Inside a robot arm's hollow body, a motor drives the shoulder by a belt. This part carries the motor and the outer bearing of the shoulder's input shaft. Datum: the shoulder axis; x to the rear, z up.

- Seats: three bosses in one plane, with M5 threads at (-75, -118), (48, -118) and (-10.5, 48); 4 mm dowels at (-75, -107) and (-21, 45.5).
- Bearing on the datum: 47 mm outside, 7 mm wide; its outer ring must be free to slide.
- Motor at (-20, -98), flange in the seats' plane: 50 mm pilot, four M5 threads on a 70 mm circle at 45°. It goes in with its 51.6 mm pulley on, and shifts 3 mm in all along the line to the datum, away from it to tension the belt.
- Belt pull 90 N, besides tension.
- A 14 mm cable bundle crosses at (42, -30).
- Room: x -84 to 57, z -143 to 57; a pulley turns 8 mm out from the seats.
- 200 a year.

Everything lies in one plane with 8 mm to spare, so this is a flat plate: 6061 in the 6.35 mm stock gauge, which supports most of the bearing's width. A laser cuts the outline, the window and the openings for motor and screws. Only the bearing bore and the two dowel openings need machining.

The bearing must stay on the shaft's axis each time the plate is refitted, so the dowels locate it and the screws, in 5.5 mm holes, only clamp. The upper dowel has a reamed hole. The lower one has a slot that points at the upper, so it stops the plate turning but does not fight over the distance between them. The bore is 47.02 mm, which lets the outer ring slide.

The motor's opening is a slot 52.5 mm wide, so the 51.6 mm pulley passes. It and the four screw slots have 3 mm of travel, aimed at the shoulder axis. The plate is waisted on its rear side to let the cable bundle by.

CAD program (OpenSCAD, mm):

```openscad
// Shoulder bridge. Carries the shoulder motor and the outer bearing of the input shaft, which two dowels keep on the shoulder axis.
// That axis stands at x = 0, y = 276; x points to the rear and y up, as the brief's z. The face at z = 6.35 lies on the seats

$fn = 180;
eps = 0.01;

SHOULDER_Z = 276;
SLIDE = 0.02;
LEAD_IN = 0.5;
HEAVY_PLATE = 6.35;
CLEAR_5 = 5.5;

SHOULDER_MOTOR_PILOT = 50;
SHOULDER_MOTOR_PCD = 70;
SHOULDER_MOTOR_HOLES = 4;
SHOULDER_MOTOR_AT = [-20, 178];
BRIDGE_SCREWS = [[-75, 158], [48, 158], [-10.5, 324]];
BRIDGE_DOWELS = [[-75, 169], [-21, 321.5]];
BRIDGE_DOWEL = 4;
BRIDGE_SLOT_TRAVEL = 1;  // the lower dowel lies in a slot that points at the upper one
BRIDGE = [[-81.5, 143, 5], [54.5, 143, 5], [54.5, 168, 5], [19, 172, 8], [19, 200, 10], [32, 286, 20], [-5, 330.5, 5], [-27, 328, 5], [-62, 218, 20], [-62, 196, 10], [-81.5, 176, 5]];
BRIDGE_WINDOW = [[-50, 214, 5], [13, 214, 5], [16, 245, 5], [-41, 245, 5]];
BRIDGE_BEARING = [35, 47, 7];
TENSION = 3;  // travel in the belt slots
ON_SHOULDER = [0, SHOULDER_Z];

function ring(pcd, count, start = 0, about = [0, 0]) =
    [for (k = [0 : count - 1]) let (a = start + 360 * k / count) about + pcd / 2 * [cos(a), sin(a)]];

function heading(a, b) = atan2(b[1] - a[1], b[0] - a[0]);

function spot(corner) = [corner[0], corner[1]];

// The arc that rounds the corner between two neighbours
function bend(before, here, after, r) =
    let (
        a = (here - before) / norm(here - before),
        b = (after - here) / norm(after - here),
        turn = atan2(cross(a, b), a * b),
        side = sign(turn),
        centre = here - a * r * tan(abs(turn) / 2) + side * r * [-a[1], a[0]],
        start = atan2(a[1], a[0]) - 90 * side,
        steps = max(1, ceil(abs(turn) * $fn / 360))
    )
    [for (k = [0 : steps]) let (t = start + turn * k / steps) centre + r * [cos(t), sin(t)]];

// A polygon of [u, v, corner radius]
module outline(corners) {
    n = len(corners);
    polygon([
        for (i = [0 : n - 1])
            each bend(spot(corners[(i + n - 1) % n]), spot(corners[i]), spot(corners[(i + 1) % n]), corners[i][2])
    ]);
}

module discs(spots, d) {
    for (p = spots) translate(p) circle(d = d);
}

module slots(spots, w, travel, angle = 0) {
    for (p = spots)
        translate(p) rotate(angle) hull()
            for (x = [-travel / 2, travel / 2]) translate([x, 0]) circle(d = w);
}

// The motor goes in with its pulley on.
module bridge_slots() {
    angle = heading(SHOULDER_MOTOR_AT, ON_SHOULDER);
    slots([SHOULDER_MOTOR_AT], SHOULDER_MOTOR_PILOT + 2.5, TENSION, angle);
    slots(ring(SHOULDER_MOTOR_PCD, SHOULDER_MOTOR_HOLES, 45, SHOULDER_MOTOR_AT), CLEAR_5, TENSION, angle);
}

module bridge_dowel_slot() {
    slots([BRIDGE_DOWELS[0]], BRIDGE_DOWEL + SLIDE, BRIDGE_SLOT_TRAVEL, heading(BRIDGE_DOWELS[0], BRIDGE_DOWELS[1]));
}

// A through bore with its lead-in at the upper face
module bore(d, depth) {
    translate([0, 0, -eps]) cylinder(d = d, h = depth + 2 * eps);
    translate([0, 0, depth - LEAD_IN - 0.1])
        cylinder(r1 = d / 2 - 0.1, r2 = d / 2 + LEAD_IN + eps, h = LEAD_IN + 0.1 + eps);
}

module bridge() {
    difference() {
        linear_extrude(HEAVY_PLATE) difference() {
            outline(BRIDGE);
            discs(BRIDGE_SCREWS, CLEAR_5);
            outline(BRIDGE_WINDOW);
            bridge_dowel_slot();
            bridge_slots();
            discs([BRIDGE_DOWELS[1]], BRIDGE_DOWEL);
        }
        translate(ON_SHOULDER) bore(BRIDGE_BEARING[1] + SLIDE, HEAVY_PLATE);
    }
}

bridge();
```
